This is the upper part of a small quadcopter's battery pack, which slides into the tail; 300,000 a year. Measure back from the pack's front face and up from its seam with the lid. The pouch cell is 22 x 40 x 8 mm, from 6.6 mm back and 0.6 up, on foam tape that sticks to the lid and gives a little, and swells slightly with age. A protection board, 21.6 x 7.8 x 0.8, stands across the pack 4 mm back with its lower edge 1.2 up; the cell's two tabs, 3 mm wide and 15 apart at their centres, run forward to it. On its front is a socket 6.6 wide and 3.2 high, centred 7.4 up, that must open at the front face and take the push and pull of plugging in.

The tunnel's guides are 24.9 mm apart at the seam, with rails 10.1 mm up. From 49 mm back the pack is the craft's tail: it fills an opening 25.4 wide and carries on the roof, 14.7 up there. The seam steps up to 3.9 there, and the lid's latch moves behind the cell.

The pack is handled at every flight, so the cell needs a hard shell. I mould it in ABS with walls of 0.95 mm, open below for a straight draw and for the lid to be welded on.

The box is 24.5 mm wide and 10 high, which leaves 0.2 mm a side in the guides and 0.1 under the rails. Its top front edge is cut back 1.2 x 0.7 mm to find the tunnel. Inside there is about 0.25 mm beside the cell and about 0.45 above it for swelling.

Ribs form a slot for the protection board, and more ribs behind and before it take the connector's push and pull. A notch in the front wall lets the socket through. Bulkheads stand at both ends of the cell, and the rear one runs the full width, so the latch moves in a space of its own.

Behind 49 mm the case widens to 25.1 mm and rises to the roof line to form the tail.

CAD program (CadQuery, mm):

```python
"""Battery case, placed as in the craft: the pack's front face is at y = -19.5, its seam with the lid at z = 10.3, and the tail lies toward +y."""

import cadquery as cq

WALL = 1.0  # shells
THIN = 0.95  # ribs and small mouldings
DRAFT = 1.0
FINE_DRAFT = 0.6  # ribs, bosses and pockets
GAP = 0.05  # between mouldings that close on each other
WAIST_SEAM_Z = 10.3
DECK_Z = 14.2
ROOF_Z = 26.6
BASE_Z = 9.3  # where the plans of the top shell are given
WAIST_FRONT_Y = -8.5
TAIL_ARC = (12.9, 35.1, 37.7)  # half width, y of its ends and y of its middle
TAIL_ROOM_ARC = (12.3, 34.3, 36.7)
ROOF_RADIUS, ROOF_PEAK_Y = 325, -2.3
CREASE_X, CROWN, WING_SLOPE = 10.5, 0.5, 0.21
SCALLOP = [(12, 28), (12.5, 24.6), (13.2, 23.4), (14.6, 22.8), (22, 22.2)]  # the cove along each side of the spine
SCALLOP_TOE_IN = 0.7
TAIL_CENTRE_Y = 5.3
TAIL_ROUND = [(28.2, 25.3), (31.1, 22.6), (32.6, 17)]  # radius and height of the tail's rounding
EDGE_ROUND = 0.4
INNER_ROUND = 0.3
CAP_X, CAP_Y, CAP_CORNER = 12.55, 29.5, 2.2
PACK_X, PACK_FRONT_Y, PACK_TOP_Z = 12.25, -19.5, 20.3
LID_T = 1.1
CELL, CELL_Y = (22, 40, 8), -12.9  # pouch 802240
PACK_NOSE = (1.2, 0.7)  # lead-in at its top front edge, along and down
LATCH_ROOT_Y = CELL_Y + CELL[1] + 0.15  # the tongue and its slits lie behind the cell
POWER_Z = 17.7
POWER_BODY = (6.6, 4, 3.2)
BOARD_T = 0.8
GUARD_W = 21.6
GUARD_Y = -14.7
GUARD_Z = POWER_Z - 2.3
BULKHEAD_X = 5


def drafted(half, z1, depth=0):
    """A prism from BASE_Z to z1, symmetric about x = 0, with its sides depth inside the plan."""
    points = half + [(-x, y) for x, y in reversed(half)]
    outline = cq.Workplane("XY", origin=(0, 0, BASE_Z)).polyline(points).close()
    if depth:
        outline = outline.offset2D(-depth, "intersection")
    return outline.extrude(z1 - BASE_Z, taper=FINE_DRAFT)


def block(x0, x1, y0, y1, z0, z1):
    """A block that has its full size at z0 and narrows toward z1."""
    return (
        cq.Workplane("XY")
        .workplane(invert=z1 < z0)
        .rect(x1 - x0, y1 - y0)
        .extrude(abs(z1 - z0), taper=FINE_DRAFT)
        .translate(((x0 + x1) / 2, (y0 + y1) / 2, z0))
    )


def across(points, x0, x1):
    """A side view (y, z) drawn out along x."""
    return cq.Workplane("YZ", origin=(x0, 0, 0)).polyline(points).close().extrude(x1 - x0)


def both(shape):
    return shape.mirror("YZ", union=True)


def roof_height(y):
    return ROOF_Z - (y - ROOF_PEAK_Y) ** 2 / (2 * ROOF_RADIUS)


def under_roof(depth):
    """All that lies depth or more under the crowned spine and its two sloping wings."""
    sections, wing_x = [], 30
    for y in (ROOF_PEAK_Y - 45, ROOF_PEAK_Y, ROOF_PEAK_Y + 45):
        top = roof_height(y) - depth
        eave = top - CROWN - WING_SLOPE * (wing_x - CREASE_X)
        section = (
            cq.Workplane("XZ", origin=(0, y, 0))
            .moveTo(-wing_x, 0)
            .lineTo(wing_x, 0)
            .lineTo(wing_x, eave)
            .lineTo(CREASE_X, top - CROWN)
            .threePointArc((0, top), (-CREASE_X, top - CROWN))
            .lineTo(-wing_x, eave)
            .close()
        )
        sections.append(section.val())
    return cq.Workplane(obj=cq.Solid.makeLoft(sections))


def scallops(depth):
    """The two coves beside the spine."""
    top, a, b, c, out = [(x - 0.9 * depth, z - 0.85 * depth) for x, z in SCALLOP]
    cove = (
        cq.Workplane("XZ", origin=(0, -20, 0))
        .moveTo(*top)
        .lineTo(*a)
        .threePointArc(b, c)
        .lineTo(*out)
        .lineTo(out[0], top[1])
        .close()
        .extrude(-65)
    )
    pivot_x = SCALLOP[1][0]
    return both(cove.rotate((pivot_x, WAIST_FRONT_Y, 0), (pivot_x, WAIST_FRONT_Y, 1), SCALLOP_TOE_IN))


def tail_rounding(depth):
    a, b, c = [(r - 0.85 * depth, z - 0.6 * depth) for r, z in TAIL_ROUND]
    return (
        cq.Workplane("XZ", origin=(0, TAIL_CENTRE_Y, 0))
        .moveTo(*a)
        .threePointArc(b, c)
        .lineTo(40, c[1])
        .lineTo(40, 30)
        .lineTo(a[0], 30)
        .close()
        .revolve(360, (0, 0, 0), (0, 1, 0))
    )


def tail_body(x, y, back, grow=0):
    """A drafted round whose wall runs in plan from (-x, y) through (0, back) to (x, y)."""
    bow = back - y
    radius = (x**2 + bow**2) / (2 * bow)
    return (
        cq.Workplane("XY", origin=(0, back - radius, BASE_Z))
        .circle(radius + grow)
        .extrude(30 - BASE_Z, taper=DRAFT)
    )


def cap(tail, depth=0):
    """The battery's end, within the tail; with depth, the room in it."""
    half = [(CAP_X - CAP_CORNER, CAP_Y), (CAP_X, CAP_Y + CAP_CORNER), (CAP_X, 45)]
    return (
        drafted(half, 30, depth)
        .intersect(tail)
        .cut(scallops(depth))
        .cut(tail_rounding(depth))
        .intersect(under_roof(depth))
    )


def pack_box(depth=0):
    """The box round the cell; with depth, the room in it."""
    half = [(PACK_X - 0.6, PACK_FRONT_Y), (PACK_X, PACK_FRONT_Y + 1.2), (PACK_X, CAP_Y + 3.5)]
    box = drafted(half, PACK_TOP_Z - depth, depth)
    return box.faces(">Z").edges().fillet(INNER_ROUND if depth else EDGE_ROUND)


def pack_room(depth=THIN):
    return cap(tail_body(*TAIL_ROOM_ARC, WALL - depth), depth).union(pack_box(depth))


def make_battery_case():
    case = cap(tail_body(*TAIL_ARC)).union(pack_box()).cut(pack_room())
    # A slot for the protection board, ribs that take the connector's push and pull, and a bulkhead at each end of the cell
    front_y, back_y, top_z, rib_x = GUARD_Y - BOARD_T - GAP, GUARD_Y + GAP, PACK_TOP_Z - 0.4, POWER_BODY[0] / 2 + 0.3
    for y0 in (front_y - LID_T, back_y):
        case = case.union(both(block(GUARD_W / 2 - 0.8, PACK_X - 0.4, y0, y0 + LID_T, top_z, GUARD_Z - 1)))
    for y0, y1 in ((PACK_FRONT_Y + 0.5, front_y), (back_y, back_y + WALL)):
        case = case.union(both(block(rib_x, rib_x + LID_T, y0, y1, top_z, POWER_Z - 1)))
    case = case.union(block(-BULKHEAD_X, BULKHEAD_X, GUARD_Y + 0.5, CELL_Y - 0.15, top_z, GUARD_Z - 1))
    case = case.union(block(-PACK_X + 0.4, PACK_X - 0.4, LATCH_ROOT_Y - 0.1, LATCH_ROOT_Y + WALL, top_z, BASE_Z))
    nose = across(
        [(PACK_FRONT_Y, PACK_TOP_Z - PACK_NOSE[1]), (PACK_FRONT_Y + PACK_NOSE[0], PACK_TOP_Z), (PACK_FRONT_Y, PACK_TOP_Z)],
        -CAP_X,
        CAP_X,
    )
    return case.cut(nose).cut(socket_notch()).cut(under_pack_seam())


def socket_notch():
    half_width = POWER_BODY[0] / 2 + 0.15
    return block(-half_width, half_width, PACK_FRONT_Y - 1, PACK_FRONT_Y + 2, BASE_Z, POWER_Z + POWER_BODY[2] / 2 + GAP)


def under_pack_seam():
    """The lid's side of the battery's seam, which steps up to deck level at the tail."""
    return across([(-60, -20), (-60, WAIST_SEAM_Z), (CAP_Y - 0.2, WAIST_SEAM_Z), (CAP_Y, DECK_Z), (70, DECK_Z), (70, -20)], -50, 50)


result = make_battery_case()
```
